The topmost buoyancy of a small underwater vehicle, under its plastic shell. Datum: x aft from the nose, y from the centre line, z up from the ground; mm.

- Net lift in fresh water at least 1.1 kg, down to 200 m.
- Room: x 178 to 473. The shell's inside on the centre line is at z 225 (x 200), 237 (242), 243 (326), 244 (410) and 240 (470). At x 326 it falls to 232 at y ±60 and 206 at y ±90.
- Below: another float, flat at z 190.5, x 180 to 353, y ±80, carries it. A lid lies at z 190, x 354 to 446. Behind it a third float lies at z 190, and from x 471 aft it rises to z 195, so that the room ends there below that height. Screw heads 6 wide rise to z 192.1 at (367 and 433, ±75), (359.5, 0) and (440.5, 0).
- A thruster nozzle on a vertical axis at (283, 0), 94 across, with four ears 7.6 wide reaching radius 52.3 at 45° to x, must lift out upward.
- 150 a year.

Lift depends on volume, so the block fills the shell and leaves about 2 mm. Rigid closed-cell foam of 240 kg/m³ gives 0.76 kg per litre. The body holds about 2.0 litres; the nozzle's well takes nearly 0.4, so about 1.6 litres lift 1.2 kg. The foam must be a grade rated for 20 bar.

At 150 a year it is milled from block, with no mould to pay for. The back is defined by eight sections between x 180 and 470, each a flat top with an arc to either side, joined by straight rulings that a cutter follows from above.

The well is 98 across, 2 mm clear of the nozzle all round. Four R10 bays reach radius 54 and let the ears pass, so the well need not grow to 108 and cost more foam.

The underside is flat at z 190.5 for gluing to the float below, and so stands 0.5 off the lid. Six pockets, 10 across and 2 deep, clear the screw heads.

The model, in CadQuery:

```python
"""Upper float. The floats stand in the vehicle's own axes."""

import math

import cadquery as cq

HEIGHT = 254
LIFT_X = 283
ARMS = (45, 135, 225, 315)
FLOAT_HIGH = 190.5
FLOAT_CORNER_R = 10
FLOAT_WELL_D = 98
LUG_WAY_AT = 44  # through these ways in the well the nozzle is unscrewed and lifted out
FLOAT_BACKS = [(180, 85, 195, 12, 219), (205, 86, 194, 14, 224.5), (242, 87, 195, 12, 235.5), (284, 89, 196, 18, 239), (326, 94, 198, 16, 241.5), (368, 96, 199, 16, 243.5),
               (410, 96, 201, 20, 242.5), (470, 94, 206, 26, 237)]  # x, half width, shoulder, half width and height of the flat back
HEAD_POCKET = (10, 2)  # under the upper float, over each screw of the housing's lid
BOX_X = 400
BOX_RIB_X = 40.5
LID_SCREWS = [(s * x, y) for s in (-1, 1) for x, y in ((33, -75), (BOX_RIB_X, 0), (33, 75))]


def float_section(x, width, shoulder, half, top):
    # the arcs leave the flat back tangentially and end at the shoulders
    across, drop = width - half, top - shoulder
    radius = (across**2 + drop**2) / (2 * drop)
    angle = math.atan2(drop, across)
    mid_y = half + radius * math.sin(angle)
    mid_z = top - radius * (1 - math.cos(angle))
    return (
        cq.Workplane("YZ", origin=(x, 0, 0))
        .moveTo(half, top)
        .threePointArc((mid_y, mid_z), (width, shoulder))
        .lineTo(width, FLOAT_HIGH)
        .lineTo(-width, FLOAT_HIGH)
        .lineTo(-width, shoulder)
        .threePointArc((-mid_y, mid_z), (-half, top))
        .close()
        .val()
    )


def float_well():
    return (
        cq.Workplane("XY", origin=(LIFT_X, 0, 0))
        .circle(FLOAT_WELL_D / 2)
        .extrude(HEIGHT)
        .polarArray(LUG_WAY_AT, ARMS[0], 360, len(ARMS))
        .circle(FLOAT_CORNER_R)
        .extrude(HEIGHT)
    )


def head_pockets():
    d, depth = HEAD_POCKET
    return (
        cq.Workplane("XY", origin=(BOX_X, 0, FLOAT_HIGH))
        .pushPoints(LID_SCREWS)
        .circle(d / 2)
        .extrude(depth)
    )


foam = cq.Workplane(obj=cq.Solid.makeLoft([float_section(*row) for row in FLOAT_BACKS], True))

result = foam.cut(float_well()).cut(head_pockets())
```
